- Holds an upright insulating barrier beside a fuse base, half-way to the next one. Bases are spaced 80 mm.
- Datum: mounting plate's face and the base's centre; x runs across the fuse, y along it.
- Base: its underside has a recess 1.5 mm deep and 70.4 mm long, from x 18.8 to the edge at x 30. A 3.6 mm hole at x 20, y 0 goes up through the 8 mm floor; its mouth is widened to 6.6 mm for the first 3 mm above the plate. The base is screwed down over the bracket.
- Barrier: 2 mm thick, faces at x 39 and 41, standing on the plate. Windows 8 mm wide and 9 mm high at y ±25, lower edges 20 mm up.
- Live clips reach 21 mm to each side of every base's centreline, and their undersides are 26 mm above the plate; 8 kV impulse.
- Load: the barrier's 0.1 kg and a hand's knock while fuses are changed.
- Dry, inside a sealed box.
- 6,000 a year (three per enclosure).

One folded strip of 1.5 mm mild steel, zinc plated, joins barrier and base without a screw of its own. It is blanked and folded on a multi-slide.

- **Foot:** it reaches in to x 19, so 11 mm lie under the base. Its thickness equals the recess's depth, so the base's screws clamp it and the base still sits flat.
- **Peg:** 3 mm wide, folded up into the 3.6 mm hole, it stops the bracket from sliding out. A notch of 2 mm on each side frees its bend.
- **Web:** 70 mm long and 19 mm high, it backs the barrier's face at x 39.
- **Lugs:** two, 6 mm wide, pass through the windows and are folded down flat on the far side. Together with the web they grip the 2 mm sheet. Soft DC01 takes this full fold without cracking.

Web and lugs stand at least 16.5 mm sideways from the live clips of either base; foot and peg stay 17 mm below them.

The part in CadQuery (millimetres):

```python
"""Barrier bracket. Its two lugs pass through the barrier's windows at a fold of 90 degrees, and are then clinched flat."""

import cadquery as cq

SIDES = (-1, 1)
FUSE_PITCH = 80
BARRIER_T = 2
WINDOW_Y = 25
WINDOW_Z = 20
BRACKET_L, BRACKET_H, BRACKET_T, BRACKET_TOE, BRACKET_R = 70, 19, 1.5, 19, 1
CLINCH_W, CLINCH_L, CLINCH_Z = 6, 9, WINDOW_Z + 0.1
PEG_X = 20
PEG_W = 3
PEG_H = 9
PEG_RELIEF_W = 2
PEG_RELIEF_X = 23.5
BRACKET_WEB_X = (FUSE_PITCH - BARRIER_T - BRACKET_T) / 2


def strip(toe_x, web_x, height, width, t=BRACKET_T):
    """A strip of thickness t that runs from toe_x to web_x, where it is bent upward with the inner radius t."""
    d = 1 if web_x > toe_x else -1
    outer_x, inner_x = web_x + d * t / 2, web_x - d * t / 2
    return (
        cq.Workplane("XZ")
        .moveTo(toe_x, 0)
        .lineTo(outer_x - d * 2 * t, 0)
        .tangentArcPoint((d * 2 * t, 2 * t))
        .lineTo(outer_x, height)
        .lineTo(inner_x, height)
        .lineTo(inner_x, 2 * t)
        .tangentArcPoint((-d * t, -t))
        .lineTo(toe_x, t)
        .close()
        .extrude(width / 2, both=True)
    )


bracket = (
    strip(BRACKET_TOE, BRACKET_WEB_X, BRACKET_H, BRACKET_L)
    .edges("(|Z and <X) or (|X and >Z)")
    .fillet(BRACKET_R)
)

relief = cq.Workplane("XY").box(
    2 * PEG_RELIEF_X, PEG_W + 2 * PEG_RELIEF_W, BRACKET_T, centered=(True, True, False)
)
bracket = bracket.cut(relief).union(strip(PEG_RELIEF_X, PEG_X, PEG_H, PEG_W))

mean = (BARRIER_T + BRACKET_T) / 2
bend_x = BRACKET_WEB_X + mean
inner_r, outer_r = mean - BRACKET_T / 2, mean + BRACKET_T / 2
for s in SIDES:
    lug = (
        cq.Workplane("XZ", origin=(0, s * WINDOW_Y, 0))
        .moveTo(bend_x - outer_r, BRACKET_H)
        .lineTo(bend_x - outer_r, CLINCH_Z)
        .threePointArc((bend_x, CLINCH_Z + outer_r), (bend_x + outer_r, CLINCH_Z))
        .lineTo(bend_x + outer_r, CLINCH_Z - CLINCH_L)
        .lineTo(bend_x + inner_r, CLINCH_Z - CLINCH_L)
        .lineTo(bend_x + inner_r, CLINCH_Z)
        .threePointArc((bend_x, CLINCH_Z + inner_r), (bend_x - inner_r, CLINCH_Z))
        .lineTo(bend_x - inner_r, BRACKET_H)
        .close()
        .extrude(CLINCH_W / 2, both=True)
    )
    bracket = bracket.union(lug)

result = bracket
```
